Design the bracket that holds a robot's shoulder drive above its turning base. Datum: the base's flat top, 140 mm across, on its vertical axis.

The shoulder axis is horizontal, 91 mm up. Base screws are M6 at ±53 mm across that axis and ±13 mm along it, with 4 mm dowels at ±53 mm. The gear face stands 23 mm to one side of the middle. It takes a ring 70 mm across and 7.5 mm deep, held from behind by twelve M3 screws on 62 mm with a 3 mm dowel. A 50 mm rotor reaches 7 mm in.

The motor's face is 18 mm behind the gear face: 22 mm pilot, three M3 on 36 mm, plugs out to a 32 mm radius. A can of 76 mm bore and 80 mm outside covers it. The can overlaps 10 mm and has three radial M3 screws.

Torque 40 N m, 80 at peak. One a year, indoors.

Gear and motor must share one axis at a fixed height over a flat foot, so I mill it all from one block of 6061 and bore both seats in one set-up.

The body is 46 mm thick, which centres it over the base. At the top is an 80 mm barrel, flush with the can. From the gear face it has the 70 mm seat, a relief for the rotor and the motor's pilot in an 18 mm wall. Behind the wall a 70 mm pocket clears the plugs and the heads of the gear screws. Its rim runs on as a 10 mm spigot for the can.

An 80 mm column leads down to a foot 124 mm long and 12 mm thick. At 80 N m each M6 screw sees 80 / (2 x 0.106) = 380 N. A pocket of 28 x 64 mm in the column takes out about 0.18 kg and leaves 8 mm walls at its sides.

CAD program (CadQuery, mm):

```python
"""Shoulder head. The origin is on the shoulder axis in the gear face, 91 mm above the base's top and 23 mm to one side of its middle.
x points up and z out of the gear face."""

import cadquery as cq

FRAME_TOP = 245
ARM_DECK_T = 10
ARM_DECK_TOP = FRAME_TOP + ARM_DECK_T
PEDESTAL_H = 90
SHOULDER_Z = 505
FOOT_T = 12
TURRET_T = 12
HEAD_W, HEAD_FOOT, HEAD_BOLT = 46, 62, (53, 13)
BARREL, CAN_BORE, CAN_LAP, POCKET = 80, 76, 10, 70

# strain wave size 20
spline_d, spline_w, spline_pcd, spline_n, spline_m = 70, 7.5, 62, 12, 3
pilot_d, face, wall, relief = 54, 57, 18, 10
motor_pilot, motor_pcd, motor_m, motor_sink = 22, 36, 3, 3.5
clock = 3

THREAD = {2: (0.4, 2.4, 4.2), 2.5: (0.45, 2.9, 5), 3: (0.5, 3.4, 6), 4: (0.7, 4.5, 8), 5: (0.8, 5.5, 9.5), 6: (1, 6.6, 11), 8: (1.25, 9, 15)}

SIDES = (-1, 1)
HEAD_BOLTS = [(s * HEAD_BOLT[0], k * HEAD_BOLT[1]) for s in SIDES for k in SIDES]
CAN_SCREWS = (60, 180, 300)
HEAD_DROP = SHOULDER_Z - ARM_DECK_TOP - PEDESTAL_H - face - TURRET_T

foot, r = FOOT_T - HEAD_DROP, BARREL / 2
can_end = -HEAD_W - CAN_LAP

# Foot and web
part = (
    cq.Workplane("XY", origin=(0, 0, -HEAD_W))
    .polyline([
        (0, r), (foot, r), (foot, HEAD_FOOT), (-HEAD_DROP, HEAD_FOOT),
        (-HEAD_DROP, -HEAD_FOOT), (foot, -HEAD_FOOT), (foot, -r), (0, -r),
    ])
    .close()
    .extrude(HEAD_W)
)
part = (
    part.edges("|Z")
    .edges(cq.selectors.BoxSelector((foot - 1, -r - 1, -HEAD_W), (foot + 1, r + 1, 0)))
    .fillet(8)
)
part = part.edges("|Z").edges(">Y or <Y").edges(">X").fillet(2)

# Barrel, and a spigot for the can
barrel = cq.Workplane("XY", origin=(0, 0, -HEAD_W)).circle(r).extrude(HEAD_W)
spigot = (
    cq.Workplane("XY", origin=(0, 0, can_end))
    .circle((CAN_BORE - 0.1) / 2)
    .extrude(CAN_LAP)
    .faces("<Z").edges().chamfer(0.5)
)
part = part.union(barrel).union(spigot)

# The seat of the circular spline with its lead-in, the motor's pilot, and the pocket behind the wall
bore = (
    cq.Workplane("XZ")
    .polyline([
        (0, 0), (spline_d / 2 + 0.5, 0), (spline_d / 2, -0.5), (spline_d / 2, -spline_w),
        (pilot_d / 2, -spline_w), (pilot_d / 2, -relief),
        (motor_pilot / 2, -relief), (motor_pilot / 2, -wall),
        (POCKET / 2, -wall), (POCKET / 2, can_end), (0, can_end),
    ])
    .close()
    .revolve(360, (0, 0), (0, 1))
)
part = part.cut(bore)

# Can screws
for angle in CAN_SCREWS:
    screw = (
        cq.Workplane("YZ", origin=(CAN_BORE / 2 - 4, 0, -HEAD_W - CAN_LAP / 2))
        .circle(3 / 2)
        .extrude(4)
        .rotate((0, 0, 0), (0, 0, 1), angle)
    )
    part = part.cut(screw)

# Motor screws
part = (
    part.copyWorkplane(cq.Workplane("XY", origin=(0, 0, -relief)))
    .polarArray(motor_pcd / 2, 0, 360, 3)
    .cboreHole(THREAD[motor_m][1], THREAD[motor_m][2], motor_sink, wall - relief)
)

# Spline screws, and the dowel that clocks the housing and the circular spline on their link
spline_seat = cq.Workplane("XY", origin=(0, 0, -spline_w))
part = (
    part.copyWorkplane(spline_seat)
    .polarArray(spline_pcd / 2, 180 / spline_n, 360, spline_n)
    .hole(THREAD[spline_m][1], wall - spline_w)
)
part = (
    part.copyWorkplane(spline_seat)
    .pushPoints([(spline_pcd / 2, 0)])
    .hole(clock + 0.02, wall - spline_w)
)

# Window between the barrel and the foot
window = (
    cq.Workplane("XY", origin=(foot + 18, 0, -HEAD_W))
    .rect(28, 64)
    .extrude(HEAD_W - 8)
    .edges("|Z").fillet(10)
)
part = part.cut(window)

# Foot bolts and dowels
foot_face = cq.Workplane("YZ", origin=(foot, 0, -HEAD_W / 2))
part = part.copyWorkplane(foot_face).pushPoints(HEAD_BOLTS).hole(THREAD[6][1], FOOT_T)
part = (
    part.copyWorkplane(foot_face)
    .pushPoints([(s * HEAD_BOLT[0], 0) for s in SIDES])
    .hole(4.02, FOOT_T)
)

result = part
```
